The rear roller bearing of a lathe spindle is greased for life. A seal is wanted behind it that keeps the grease in and dirt out.

- Datum: the rear face of the bearing's outer ring, outside diameter 125. This ring carries no thrust.
- The cover round the bearing has a bore of 125, which runs on past the datum by more than 12 mm.
- Inside turns the bearing's lock nut. Its collar is smooth, diameter 102, for 12 mm from the datum; slots for the spanner follow and must stay free.
- Speed: up to 4,750 rpm, for two shifts a day.
- The seal must not need service, and must stay in place without anything behind it.
- Quantity: 120 a year.

At 4,750 rpm the nut's collar runs at π x 0.102 x 4,750 / 60 = 25 m/s. A rubbing lip would heat and wear there, so I seal with a gap: the bore is 102.6, which leaves 0.3 all round.

Two grooves, 2 wide and 2.7 deep, are cut into the bore and packed with grease. The ring is 12 long, exactly as long as the smooth collar, so the nut's slots stay open to the spanner.

It is turned from C45 and its seat is ground to 125.04. That is 0.04 over the cover's bore, and this press fit is enough to hold it because the bearing's outer ring pushes on it with nothing. A chamfer of 0.5 x 1 at the front edge leads it in. Only a rim from diameter 114 outward touches the outer ring; the rest of the front face is set back by 1.

The part in CadQuery (millimetres):

```python
"""Rear labyrinth. Pressed in against the outer ring, which takes no thrust; its grooves are packed with grease.

z runs forward along the spindle's axis, from 0 at the face of its nose. The datum, the rear face of the bearing's outer ring, lies at z = -524; the ring reaches back from there to -536.
"""

import cadquery as cq

REAR_OD = 125
REAR_Z = -490
REAR_W = 34
REAR_NUT_D, REAR_SEAL_Z, LABYRINTH_GAP = 102, (REAR_Z - REAR_W - 12, REAR_Z - REAR_W), 0.3  # a labyrinth on the lock nut's smooth collar closes the rear bearing
GREASE_GROOVES, GREASE_GROOVE_R = [(REAR_SEAL_Z[0] + z, REAR_SEAL_Z[0] + z + 2) for z in (2, 6)], 54

(back, front), bore, seat = REAR_SEAL_Z, REAR_NUT_D / 2 + LABYRINTH_GAP, REAR_OD / 2 + 0.02
labyrinth = (
    cq.Workplane("XZ")
    .polyline([(bore, back), (seat, back), (seat, front - 1), (seat - 0.5, front), (57, front), (57, front - 1), (bore, front - 1)])
    .close()
    .revolve(360, (0, 0, 0), (0, 1, 0))
)
for bottom, top in GREASE_GROOVES:
    groove = cq.Workplane("XY", origin=(0, 0, bottom)).circle(GREASE_GROOVE_R).extrude(top - bottom)
    labyrinth = labyrinth.cut(groove)

result = labyrinth
```
